When the head of a 400 mm tilting rotary table is wound down to level, it must land on a solid stop that can be adjusted. Please design that stop.

Heights are from the base's deck. The head carries a flat, hardened button, 13 mm across and 330 mm from the tilt axis, whose face must come to rest 5 mm above the deck. Below it the deck has an upright M12 threaded hole. About 31 mm down, this hole opens into a recess that a screwdriver can reach. A brass-tipped M8 screw comes in from the front, 15 mm below the deck, to lock the setting.

Tilt is read to 2 minutes, so level must be settable well inside that. Cranked hard down, the drive adds 980 N·m to the weight's 285, so the head presses with (980 + 285) N·m / 0.33 m = 3.8 kN. Coolant and chips are always present. We need 40 a year.

With the head down, the button covers the top of the stop, so it has to be set from below. It must also keep its height under repeated landings.

I use a 34 mm length of 12 mm bright C45 bar, threaded M12 below a plain 5 mm tip. The tip is what stands above the deck. It is induction-hardened to meet the hardened button, while the thread and slot stay tough.

One turn raises the pin 1.75 mm, which is 18 minutes of tilt at 330 mm. A minute therefore takes about 20° of turn, so the ordinary coarse thread is fine enough.

The pin must go down from its 5 mm as well as up, and a plain tip as thick as the thread can't follow it into the hole: it leaves next to no travel downward. The 5 mm tip is therefore turned down to 9.8 mm, which clears the 10.1 mm core of the threaded hole and keeps the thread off the hardened length.

The screwdriver slot, 2 mm wide and 3.5 mm deep, crosses the lower end, 29 mm under the deck and within reach from the recess. The thread runs well past the locking screw.

A 1 mm chamfer leaves a 7.8 mm landing face: 3.8 kN / 47.8 mm² = 80 N/mm², light for hardened steel.

CAD program (OpenSCAD, mm):

```openscad
// Rest pin. z = 0 is its landing face, 5 mm above the deck; the slotted end is down.

$fn = 96;

DRIVER_SLOT_W = 2;
REST_D = 12;
REST_L = 34;
REST_TIP = 5;
REST_TIP_D = 9.8;  // clears the 10.1 core of the M12 hole
REST_SLOT_DEPTH = 3.5;

// A turned rod; its outer edges are broken.
module rod(outer, z0, z1, edge = 0.5) {
    r = outer / 2;
    rotate_extrude()
        polygon([
            [0, z0], [r - edge, z0], [r, z0 + edge],
            [r, z1 - edge], [r - edge, z1], [0, z1]
        ]);
}

// A slot along y, centred, with round ends.
module slot(length, width) {
    hull()
        for (s = [-1, 1])
            translate([0, s * (length - width) / 2])
                circle(d = width);
}

difference() {
    union() {
        rod(REST_D, -REST_L, -REST_TIP, 1);
        // hardened tip, which follows the thread into the hole
        rod(REST_TIP_D, -REST_TIP - 2, 0, 1);
    }

    // round-bottomed driver slot, to set it from the recess
    translate([0, 0, -REST_L])
        rotate([90, 0, 90])
            linear_extrude(height = 2 * REST_D, center = true)
                slot(2 * REST_SLOT_DEPTH, DRIVER_SLOT_W);
}
```
